A satellite antenna with a compass must stand clear of a drone's battery currents, and its heading must not shift. The mast starts on the floor of a bracket's 10.2 mm bore, 36 mm deep, where a hand lever's 2.5 mm dog point enters from behind at 18 mm height; its top goes 8 mm into a head with a 10.1 mm bore, whose lower face belongs 200 to 240 mm above that floor and whose M3 set screw enters from behind, 3.5 mm above that face. Head and antenna weigh about 35 g and can see 10 g, the antenna's plug needs an 8 mm way down the inside, and 50 masts are needed a year.

The two bores call for a 10 mm outside and the plug for an 8 mm inside. Stock 10 × 1 mm tube in 6061 gives both, so the mast is only sawn, drilled and painted. Caps keep the paint off the lowest 36 mm, the top 8 mm and the inside: the head's bore and the two cross holes leave just 0.05 mm a side, which a coat would fill.

At 10 g the head pulls with 3.4 N about 200 mm above the bracket. That is 0.68 N·m on a section of 58 mm³, or 12 MPa.

The length is 226 mm, which puts the head's lower face at 218 mm. Two holes in one wall fix the heading. One is 2.6 mm wide, 18 mm up, for the lever's dog point. The other is 3.1 mm wide, at 221.5 mm, for the set screw. They are drilled in one jig, so they line up with each other.

The part in OpenSCAD (millimetres):

```openscad
// Mast.

$fn = 96;
eps = 0.01;

MAST_D = 10;
MAST_WALL = 1;
MAST_FOOT = 120;
MAST_LENGTH = 226;
LEVER_Z = 138;
MAST_SOCKET_DEPTH = 8;
KEY_D = 3.1;
KEY_LEVELS = [3.5, 13];
DOG_D = 2.5;

// Each hole is [z, d], drilled along +x through the near wall only.
MAST_DRILLING = [
    [LEVER_Z - MAST_FOOT, DOG_D + 0.1],
    [MAST_LENGTH - MAST_SOCKET_DEPTH + KEY_LEVELS[0], KEY_D]
];

module drill(holes, from, depth) {
    for (hole = holes)
        translate([from - eps, 0, hole[0]])
            rotate([0, 90, 0])
                cylinder(d = hole[1], h = depth + eps);
}

module make_tube(d, wall, length) {
    linear_extrude(length)
        difference() {
            circle(d = d);
            circle(d = d - 2 * wall);
        }
}

difference() {
    make_tube(MAST_D, MAST_WALL, MAST_LENGTH);
    drill(MAST_DRILLING, -MAST_D / 2, MAST_WALL + 1);
}
```
